The rotor core of a six-pole servo motor is a stack of thin sheets with magnets glued on. This sheet is for the two end packs, each 21.5 mm long.

Centre everything on the shaft axis, with the shaft's keyway pointing up. The shaft is 30.04 mm across; the keyway is 6 wide, and its floor lies 13.2 from the axis. Six magnets, 4 mm thick and 52° wide, sit at 60° pitch, with their inner faces at radius 24.05.

To smooth the torque, one gap between magnets must lie 7.5° to one side of the keyway in the rear pack, and 7.5° to the other side in the front pack. The magnets must find these places without a jig. Peak torque is 31.5 N m at up to 3,000 rpm. At 86 sheets a motor, we need 86,000 a year.

86,000 sheets a year justify a stamping die, and the die can set the magnets' angles for nothing extra. The sheet is 0.5 mm M400-50A, bought with bonding varnish, so that the whole core bakes solid; 43 sheets make each pack of 21.5 mm.

The outside is 48 mm, which leaves 0.05 mm for glue. Six ribs stand between the magnets, 3.1 mm wide in gaps of about 3.35 mm. At 0.8 mm high they locate the magnets' edges but stay far below their 4 mm thickness.

The ribs are turned 7.5° from the tongue. Turned over, the same sheet gives 7.5° the other way, so one die serves both end packs.

The 30 mm bore shrinks onto the shaft with 0.04 mm of grip. The tongue is 5.9 mm wide and stops 0.2 mm above the keyway's floor: it sets the angle without fighting the bore.

The model, in CadQuery:

```python
"""Outer rotor lamination."""

import cadquery as cq

SHEET = 0.5
POLES = 6
TILE_RINGS = 4
TILE_SKEW = 5
CORE_D = 48
CORE_BORE = 30
RIB_W, RIB_H = 3.1, 0.8  # stamped ribs, between which the magnets lie
KEY_PLAY = 0.1
CORE_KEYWAY_B, CORE_KEYWAY_R = 6, 13.2  # for the rotor sheets' tongues: width, radius of its floor
SKEWS = [(ring - (TILE_RINGS - 1) / 2) * TILE_SKEW for ring in range(TILE_RINGS)]
skew = SKEWS[3]

sheet = (
    cq.Workplane("XY")
    .circle(CORE_D / 2)
    .circle(CORE_BORE / 2)
    .extrude(SHEET)
    .polarArray(CORE_D / 2, 180 / POLES + skew, 360, POLES)
    .rect(2 * RIB_H, RIB_W)
    .extrude(SHEET)
    .moveTo(0, CORE_KEYWAY_R + 2 * KEY_PLAY + CORE_KEYWAY_B / 2)  # the tongue that runs in the shaft's keyway
    .rect(CORE_KEYWAY_B - KEY_PLAY, CORE_KEYWAY_B)
    .extrude(SHEET)
)

result = sheet
```
